Behind the vertical ram of a measuring machine, a bracket hangs from the ram's cap and takes the drive; 150 are needed a year, for a dry, enclosed tower. Take the datum on its rear face, at the cap's underside and on the ram's centreline: the cap has screw holes for M5 at x = -8 and 20 mm, 15 mm ahead of that face; the belt's coupling, 110 mm long, bolts to the face with M5 screws 9 and 105 mm down at x = 0 and pulls with 270 N, 35 mm behind it; and a 30 mm wide cable chain ends at x = 36, with M4 threads 10 and 26 mm down. At the end of travel a 20 mm buffer pushes up on its lower end with about 900 N, centred at x = -11 and 5 mm ahead of the rear face, and a counterweight passes at x = 55.

Coupling, chain and buffer all want a place on one rigid piece. It is milled from a block of 6061-T6, 30 mm thick, and anodised.

The head is 73 mm wide and 38 mm high, enough for the chain's end on the right. Its edge at x = 51 leaves 4 mm to the counterweight. Below it a leg 34 mm wide runs down to 112 mm, so that the 110 mm coupling is backed over its whole length. A 12 mm radius joins the two.

The coupling's offset gives 270 × 35 = 9.5 N·m, which its screws, 96 mm apart, take with about 100 N.

Threads for the coupling are 12 mm deep from the rear, those for the cap 13 mm deep from above, and they miss each other. The chain's screws pass right through from the front. The leg's flat lower end meets the buffer.

The part in build123d (millimetres):

```python
"""Ram post."""

from build123d import *

LEDGE = 645
RIGHT_RAIL_X = 360
SADDLE_W = 96
BEAM_BACK = 170
DECK_LOW = 1556
COLUMN_FACE = -49
STAY, STAY_AT = 20, (36, 252)
RAM_TOP = 2092
RAM_POST_X = (-22, 51)
RAM_POST_Y = (48, 78)
RAM_POST_H = 112
RAM_POST_SCREW_X = (-8, 20)
MAIN_Z = 49
BELT_BACK = 17
TONGUE_FACE = 35
TONGUE_SCREW = 48
SLIDE_FACE = BELT_BACK + TONGUE_FACE
DRIVES = {
    "y": Location(Plane((RIGHT_RAIL_X - SADDLE_W / 2 - SLIDE_FACE, 643, LEDGE), (0, 1, 0), (0, 0, 1))),
    "x": Location(Plane((520, BEAM_BACK, DECK_LOW - SLIDE_FACE), (1, 0, 0), (0, 1, 0))),
    "z": Location(Plane((COLUMN_FACE, RAM_POST_Y[1] + SLIDE_FACE, 1625), (0, 0, -1), (1, 0, 0))),
}
COUPLING_X = {"y": -550, "x": -520, "z": -410}
Z_CHAIN = (30, 16, STAY_AT[1] - STAY / 2 - RAM_POST_Y[1], 66, 200)
Z_LOOP = RAM_TOP - Z_CHAIN[4]
CHAIN_SCREWS = (10, 26)
THREADS = {3: (0.5, 3.4, 6.5), 4: (0.7, 4.5, 8), 5: (0.8, 5.5, 10), 6: (1, 6.6, 11), 8: (1.25, 9, 15), 10: (1.5, 11, 18), 16: (2, 17.5, 26), 20: (2.5, 22, 33)}
FACES = {"+z": (0, 0, 0), "-z": (180, 0, 0), "+x": (0, 90, 0), "-x": (0, -90, 0), "+y": (-90, 0, 0), "-y": (90, 0, 0)}
DOWN = (Align.CENTER, Align.CENTER, Align.MAX)
CUT = Mode.SUBTRACT


def both(size, middle=0):
    return (middle - size, middle + size)


def grid(first, second):
    return [(a, b) for a in first for b in second]


def on(face, level, spots):
    """Seats on a flat face, each with its z pointing out of the material; spots give the other two coordinates in the order x, y, z."""
    k = "xyz".index(face[1])
    return [Location((*spot[:k], level, *spot[k:]), FACES[face]) for spot in spots]


def within(frame, seats):
    return [frame * seat for seat in seats]


def coupling(axis):
    """On the belt's back: y points at the slide, z along the pulleys' axes."""
    return DRIVES[axis] * Pos(COUPLING_X[axis], -BELT_BACK, MAIN_Z) * Rot(0, 0, 180)


def tongue_seats(axis):
    return within(coupling(axis), on("-y", TONGUE_FACE, grid(both(TONGUE_SCREW), [0])))


def chain_screws(loop, run):
    return [loop + run - s for s in CHAIN_SCREWS]


def drill(seats, d, depth):
    with Locations(*seats):
        Cylinder(d / 2, depth, align=DOWN, mode=CUT)


def clear(seats, thread, depth, sink=0):
    drill(seats, THREADS[thread][1], depth)
    if sink:
        drill(seats, THREADS[thread][2], sink)


def tap(seats, thread, depth, blind=False):
    drill(seats, thread, depth)
    if blind:
        drill(seats, round(thread - THREADS[thread][0] + 0.01, 1), depth + 3 * THREADS[thread][0])


def outline(points):
    """A polygon; a third number rounds that corner."""
    with BuildSketch() as shape:
        Polygon(*(p[:2] for p in points), align=None)
        for x, y, radius in (p for p in points if len(p) == 3):
            fillet(shape.vertices().sort_by_distance((x, y, 0))[0], radius)
    return shape.sketch


def prism(shape, axis, span, mode=Mode.ADD):
    """A sketch in the other two coordinates, in the order x, y, z, drawn along the axis."""
    plane = {"x": Plane.YZ.offset(span[0]), "y": Plane.XZ.offset(-span[0]), "z": Plane.XY.offset(span[0])}[axis]
    extrude(plane * shape, amount=span[1] - span[0], dir=[float(axis == a) for a in "xyz"], mode=mode)


RAM_POST_SCREWS = grid(RAM_POST_SCREW_X, [sum(RAM_POST_Y) / 2])
RAM_POST_AT = Pos(0, RAM_POST_Y[1], RAM_TOP)

here, (left, right), deep = RAM_POST_AT.inverse(), RAM_POST_X, RAM_POST_Y[1] - RAM_POST_Y[0]
with BuildPart() as post:
    prism(outline([(left, 0), (left, -RAM_POST_H), (12, -RAM_POST_H), (12, -38, 12), (right, -38), (right, 0)]), "y", (-deep, 0))
    tap(within(here, on("+z", RAM_TOP, RAM_POST_SCREWS)), 5, 13, blind=True)
    tap(within(here, tongue_seats("z")), 5, 12, blind=True)
    clear(within(here, on("-y", RAM_POST_Y[0], grid([STAY_AT[0]], chain_screws(Z_LOOP, Z_CHAIN[4])))), 4, deep)

result = post.part
```
